- The straight link between shoulder and elbow of a robot arm that carries 10 kg.
- A metal ring is bonded into each end. Their shoulders are 400.7 mm apart and 110 mm across. Their laps are 104.6 mm across and reach 20 mm in; the adhesive wants 0.2 mm a side.
- Each lap has a slot 6.4 mm wide along its whole length. The two slots must end up in line, as they bring the rings near their angle. A jig then holds the rings' pilots and pin holes true within 0.05 mm while the adhesive cures.
- Wires run inside, tied to small adhesive mounts 90 mm from each end.
- A cable is strapped round the outside.
- Bending moment up to 275 N m. Low mass matters, as the shoulder lifts it.
- Yearly need: 4,000.

With both laps at 104.6 mm and 0.2 mm of adhesive a side, the bore is 105 mm. A 2.5 mm wall brings the outside flush with the rings at 110 mm. The stress is then 275,000 x 55 / 1,220,000 = 12 MPa, far below what 6063-T6 bears, so the wall is there for stiffness and knocks. The tube weighs about 0.93 kg.

The two ends must agree in angle. Drilled pins would do it, but each hole is another set-up and another error. An inner rib, 6 mm wide and 2 mm high, runs the whole length and fits both slots with 0.2 mm a side. That play still lets each ring turn about 0.2° either way, so the jig sets the final angle, and the rib keeps a ring from going in at a wrong one. It also gives the wire mounts a flat 5 mm strip to stick to.

A rib like this costs nothing once it is in the extrusion die, and 1,600 m a year pays for the die. After that the tube needs sawing square, sizing at both ends and anodising. The sizing is for the adhesive: an extruded bore this wide strays by half a millimetre or more either way, and the laps leave only 0.4 mm on the diameter. So the die is cut for a bore of 104.2 mm and an outside of 109.2 mm, and each end is expanded cold to between 105 and 105.1 mm, 25 mm deep, on a segmented mandrel with a gap for the rib. That brings the outside to 110 mm at the rings; the program draws this sized section over the whole length.

CAD program (build123d, mm):

```python
"""Upper arm tube."""

import math
from dataclasses import dataclass
from build123d import *

UPPER_ARM = 612.7
LEAD = 0.5
CABLE_TUBE_WALL = 2
TUBE_BEARING_WIDE = 4
NECK = 7.5
LIP_HIGH = 3.5
PORT_WALL = 8
CLAMP_DRAW = 1  # it takes up 0.54 of width; each flank is gauged over balls to 0.05 either way, so the four stray 0.2 together
SOCKET_R = 37.5
SOCKET_LONG = 11
FLANGE_WEB = 11
WEAR_COLLAR = 1.5
SEAL_WIDE = 4
BEARING_WIDE = 7
PLATE_THICK = 14
PLATE_PILOT = 1.5
PLATE_FLOOR = 9
SHIM = 1
STAR_THICK = 2
POST_LOW = 12
RING_HIGH = 4.5
PLUGS = {"J1": (-15, 0), "J2": (21, -7), "J3": (0, -13), "J4": (22.5, -16), "J5": (21, 4.5), "J6": (20, 17)}  # on the smallest drive board
LARGE_PLUGS = {**PLUGS, "J6": (22, -24)}


@dataclass(eq=False)
class Coupling:
    """A connection that a split V-clamp draws together."""
    neck_r: float
    pilot_r: float
    dowel_r: float

    def __post_init__(self):
        self.lip_r = self.neck_r + LIP_HIGH
        self.screw_r = self.lip_r + CLAMP_DRAW + 5
        self.clamp_r = self.screw_r + 5.5


LARGE = Coupling(58, 43, 51)
MEDIUM = Coupling(43, 31, 37)


@dataclass(eq=False)
class JointSize:
    """A joint module. Its z runs from the output to the cap, its x out of the side port."""
    name: str
    r: float  # barrel
    wall: float
    boss_r: float  # side port
    blend: float
    out: float  # output's mating face
    port: float  # side port's mating face
    rim: float  # cap seam, on the axis
    slant: float
    top: float  # of the cap
    coupling: Coupling | None
    gear: int  # strain wave size
    gear_torque: tuple  # the mean and the repeated peak that it bears
    gear_r: float
    pitch_r: float
    spline_r: float
    spline_wide: float
    roller_wide: float
    brim: float
    screw: int
    outer_circle_r: float
    inner_circle_r: float
    flange_thick: float
    flange_screw: int
    gear_grams: int
    stator_r: float
    stack: float
    winding: float
    gap_r: float
    slots: tuple  # and poles
    rotor_bore_r: float
    hub_r: float | None  # bore of the larger rotors' aluminium hub
    motor_grams: tuple
    motor_torque: float
    journal_r: float
    nose_r: float
    shaft_bore_r: float
    seal_r: float
    nose_seal: tuple  # shaft radius, seat radius, width
    tube_r: float
    tube_end_r: float
    shim_r: float
    clutch_spring: tuple  # thickness, fitted height, newtons, free height
    bearing_spring: tuple  # thickness, fitted height, newtons
    circlip: tuple  # thickness, groove diameter
    pin_r: float
    post_r: float
    post_high: int
    bridge_y: float | None  # of the heat bridge
    spread: float  # of the board's layout
    amps: int  # in a motor phase at rated torque
    rated: int
    peak: int
    speed: int

    def __post_init__(self):
        self.bore_r = self.r - self.wall
        self.skirt = -self.out + (NECK if self.coupling else 0)
        self.mouth = self.skirt + WEAR_COLLAR
        self.boss_face = self.port - (NECK if self.coupling else SOCKET_LONG)
        self.boss_inside = self.boss_face - (PORT_WALL if self.coupling else self.wall)
        self.port_bore_r = self.coupling.pilot_r if self.coupling else SOCKET_R
        self.spline_z = -self.out + self.flange_thick
        self.head_z = self.spline_z - self.screw - 3
        self.roller_z = self.spline_z + self.spline_wide
        self.seat = self.roller_z + self.roller_wide + self.brim
        self.web = 2 * self.screw
        self.gear_screw = round(self.roller_wide + self.brim + self.web)
        self.bearing_r = self.journal_r + 6
        self.front_bearing = self.seat + SEAL_WIDE + 1
        self.hub_top = self.front_bearing + BEARING_WIDE
        self.stack_z = max(self.hub_top + 4.5, self.seat + self.web + self.winding + 1.5)
        self.plate_z = self.stack_z + self.stack + self.winding + PLATE_PILOT + 1
        self.rear_bearing = self.plate_z - PLATE_PILOT
        self.plate_screw_r = self.stator_r + 4.5
        self.brake_z = self.plate_z + PLATE_FLOOR
        self.circlip_z = self.brake_z + 2 * SHIM + STAR_THICK + self.clutch_spring[1]
        self.plate_top = self.plate_z + PLATE_THICK
        self.shaft_end = self.plate_top + 6
        self.nose_z = self.spline_z + 1
        self.nose_pocket = self.spline_z - self.nose_seal[2]
        self.nose_tip = self.nose_pocket + 0.5
        self.nose_shoulder = self.roller_z + 5
        self.board_z = self.plate_top + POST_LOW
        self.tube_end = self.shaft_end + RING_HIGH
        self.tube_bore_r = self.tube_r - CABLE_TUBE_WALL
        self.tube_bearing_r = self.shaft_bore_r + 1
        self.tube_bearing = self.shaft_end - TUBE_BEARING_WIDE
        self.tube_start = self.spline_z - FLANGE_WEB + 1.5
        self.plate_r = self.post_r + 5
        self.board_r = self.post_r + 4.5
        self.board_flat, self.board_ear = math.ceil(27 * self.spread), round(12 * self.spread)
        self.plugs = {ref: (x * self.spread, y * self.spread) for ref, (x, y) in (LARGE_PLUGS if self.bridge_y else PLUGS).items()}
        self.brake_side = -1 if self.bridge_y else 1
        self.post_top = self.plate_top + self.post_high


SIZE_4 = JointSize("Size 4", r=75, wall=4, boss_r=73.5, blend=12, out=90, port=90, rim=58, slant=18, top=94, coupling=LARGE,
                   gear=32, gear_torque=(281, 433), gear_r=71, pitch_r=40.5, spline_r=55, spline_wide=14, roller_wide=26, brim=4,
                   screw=5, outer_circle_r=66, inner_circle_r=50, flange_thick=14, flange_screw=30, gear_grams=2940,
                   stator_r=57.5, stack=25, winding=6.5, gap_r=43.5, slots=(24, 28), rotor_bore_r=36, hub_r=18, motor_grams=(549, 370, 367), motor_torque=4.3,
                   journal_r=15, nose_r=12.5, shaft_bore_r=9.5, seal_r=18.5, nose_seal=(11, 14, 4), tube_r=8, tube_end_r=7.5,
                   shim_r=17.5, clutch_spring=(0.8, 1.1, 890, 1.9), bearing_spring=(0.5, 2, 75), circlip=(1.2, 23.9),
                   pin_r=33, post_r=61, post_high=45, bridge_y=33, spread=1.5, amps=15, rated=280, peak=330, speed=120)
SIZE_3 = JointSize("Size 3", r=59, wall=4, boss_r=58, blend=10, out=69, port=73, rim=46, slant=18, top=79, coupling=MEDIUM,
                   gear=25, gear_torque=(140, 204), gear_r=55, pitch_r=32, spline_r=42.5, spline_wide=10, roller_wide=19, brim=3,
                   screw=4, outer_circle_r=51, inner_circle_r=38.5, flange_thick=13, flange_screw=25, gear_grams=1310,
                   stator_r=42.5, stack=23, winding=5.5, gap_r=31.5, slots=(18, 20), rotor_bore_r=25.5, hub_r=15.5, motor_grams=(291, 170, 191), motor_torque=2.4,
                   journal_r=12.5, nose_r=10, shaft_bore_r=8, seal_r=16, nose_seal=(9, 12, 4), tube_r=7, tube_end_r=6,
                   shim_r=14, clutch_spring=(0.6, 0.9, 500, 1.5), bearing_spring=(0.4, 1.8, 60), circlip=(1.2, 19),
                   pin_r=28, post_r=46, post_high=30, bridge_y=24, spread=1.25, amps=12, rated=140, peak=150, speed=180)
UPPER_TUBE_R = 55
TUBE_WALL = 2.5
TUBE_RIB, TUBE_RIB_HIGH = 6, 2  # inside each tube; it clocks both rings by a slot in their laps
SHOULDER_FLARE = 26
ELBOW_FLARE = 8
UPPER_TUBE = UPPER_ARM - SIZE_4.port - SIZE_3.port - 2 * NECK - SHOULDER_FLARE - ELBOW_FLARE


def tube_section(r):
    with BuildSketch() as sketch:
        Circle(r)
        Circle(r - TUBE_WALL, mode=Mode.SUBTRACT)
        with Locations((r - TUBE_WALL, 0)):
            RectangleRounded(2 * TUBE_RIB_HIGH, TUBE_RIB, LEAD)
    return sketch.sketch


r = UPPER_TUBE_R
length = UPPER_TUBE

with BuildPart() as tube:
    extrude(tube_section(r), length)

result = tube.part
```
